Where each wheel axle leaves the body of a sewer crawler, a hub must hold the outer bearing and keep water out. The datum is the gear cover's outer face; distances run outward.

The cover is 5 mm thick with a 34 mm bore. It ends 25 mm below the axle, and the hub must not hang lower. The bearing is a 6001 (12 × 28 × 8), from −4.5 to 3.5 mm, and needs 0.2 mm of end play. Beyond it the axle has a ground track of 11.97 mm. The wheel's inner face stands at 15 mm, with a recess 32 mm wide and 1.2 deep.

Loads are 460 N radially through the bearing and 200 N of thrust outward. The axle turns at 67 rpm. Outside are grit and 5 m of water, inside gas at 0.8 bar. Yearly need: 600.

The hub locates, carries and seals, so all its diameters should be cut on one axis. I turn it from 304, which stands grit and sewage uncoated.

A 33.96 mm spigot with an O-ring centres it in the cover. The bearing seat is 8.2 mm deep for an 8 mm bearing, which gives the end play. Outside it, two grooves hold greased O-rings on the axle against the gas; their floors lie 1.33 mm from the track and squeeze a 1.5 mm cord by only 11%, to limit drag. A 22 mm lip seal at the outer end faces the water. The 28 mm nose reaches 15.5 mm, into the wheel's recess, and leaves 0.7 mm.

Two M4 screws sit in ears 26 mm from the axis. A full flange round them would have a radius of 31 mm and hang below the 25 mm limit; two ears can be leaned to stay inside it.

The part in CadQuery (millimetres):

```python
"""Hub."""

import math
import cadquery as cq

SIGNS = (1, -1)
CLEAR = {1.6: 1.8, 2: 2.4, 2.5: 2.9, 3: 3.4, 4: 4.5, 5: 5.5, 6: 6.6}
LEAD_IN, EDGE = 0.4, 0.5
SLIDE = 0.04  # play of a spigot, taken off the shaft
TIGHT = 0.01  # one ring of each bearing is tight by so much, and the other free by as much, so that nothing is pressed through the balls
END_PLAY = 0.2  # of a shaft between its bearings' shoulders
RING_GROOVE_W = 2
RING_GROOVE_DEEP = 1.15
EASY_GROOVE_DEEP = 1.33  # for O-rings that turn: 11% squeeze, no stretch, packed with grease

B6001_OUTSIDE, B6001_WIDTH = 28, 8
AXLE_SEAL_OUTSIDE, AXLE_SEAL_WIDTH = 22, 5
AXLE_D = 12
AXLE_TRACK_D = 11.97
HUB_SPIGOT_D, HUB_SPIGOT_L, HUB_FLANGE_D, HUB_FLANGE_T, HUB_D, HUB_NOSE_D, HUB_STEP, HUB_L = 34, 4.5, 42, 5, 36, 28, 10, 15.5
HUB_EAR_AT = 26
HUB_EAR_R = 5
HUB_RINGS = (5.8, 8.7)


def polar(radius, angle):
    return radius * math.cos(angle), radius * math.sin(angle)


def half_section(points):
    """The outline that is revolved about Z: corners (diameter, z), or (diameter, z, chamfer)."""
    spots, outline = [cq.Vector(p[0] / 2, p[1]) for p in points], []
    for k, (p, here) in enumerate(zip(points, spots)):
        near = spots[k - 1], spots[(k + 1) % len(spots)]
        outline += [here + (q - here).normalized() * p[2] for q in near] if len(p) > 2 else [here]
    return [(v.x, v.y) for v in outline]


def ring_groove(sealed_d, z, inside=False, deep=RING_GROOVE_DEEP):
    """For an O-ring that seals on sealed_d."""
    way = 1 if inside else -1
    d_in, d_out = sorted((sealed_d - way, sealed_d + way * 2 * deep))
    return (
        cq.Workplane("XY", origin=(0, 0, z - RING_GROOVE_W / 2))
        .circle(d_out / 2)
        .circle(d_in / 2)
        .extrude(RING_GROOVE_W)
    )


free_seat = B6001_OUTSIDE + TIGHT  # H7
spigot, ear_d = HUB_SPIGOT_D - SLIDE, 2 * (HUB_EAR_AT + HUB_EAR_R)
floor, seal = B6001_WIDTH + END_PLAY - HUB_SPIGOT_L, HUB_L - AXLE_SEAL_WIDTH

profile = half_section([
    (free_seat, -HUB_SPIGOT_L, LEAD_IN),
    (spigot, -HUB_SPIGOT_L, LEAD_IN),
    (spigot, 0),
    (ear_d + 1, 0),
    (ear_d + 1, HUB_FLANGE_T),
    (HUB_D, HUB_FLANGE_T),
    (HUB_D, HUB_STEP, 2),
    (HUB_NOSE_D, HUB_STEP),
    (HUB_NOSE_D, HUB_L, EDGE),
    (AXLE_SEAL_OUTSIDE, HUB_L, LEAD_IN),
    (AXLE_SEAL_OUTSIDE, seal),
    (AXLE_D + 0.6, seal, 0.3),
    (AXLE_D + 0.6, floor + 0.4),
    (23, floor + 0.4),
    (23, floor),
    (free_seat, floor),
])
hub = cq.Workplane("XZ").polyline(profile).close().revolve(360, (0, 0), (0, 1))

lean = math.acos((HUB_FLANGE_D / 2 - HUB_EAR_R) / HUB_EAR_AT)
(x0, y0), (x1, y1) = polar(HUB_FLANGE_D / 2, lean), polar(HUB_EAR_R, lean)
x1 += HUB_EAR_AT
outline = (
    cq.Workplane("XY", origin=(0, 0, -HUB_L))
    .moveTo(x1, -y1)
    .threePointArc((ear_d / 2, 0), (x1, y1))
    .lineTo(x0, y0)
    .threePointArc((0, HUB_FLANGE_D / 2), (-x0, y0))
    .lineTo(-x1, y1)
    .threePointArc((-ear_d / 2, 0), (-x1, -y1))
    .lineTo(-x0, -y0)
    .threePointArc((0, -HUB_FLANGE_D / 2), (x0, -y0))
    .close()
    .extrude(3 * HUB_L)
)
hub = hub.intersect(outline)

hub = hub.cut(ring_groove(HUB_SPIGOT_D, -HUB_SPIGOT_L / 2))
for z in HUB_RINGS:
    hub = hub.cut(ring_groove(AXLE_TRACK_D, z, inside=True, deep=EASY_GROOVE_DEEP))

ear_holes = (
    cq.Workplane("XY")
    .pushPoints([(s * HUB_EAR_AT, 0) for s in SIGNS])
    .circle(CLEAR[4] / 2)
    .extrude(HUB_FLANGE_T)
)
hub = hub.cut(ear_holes)

result = hub
```
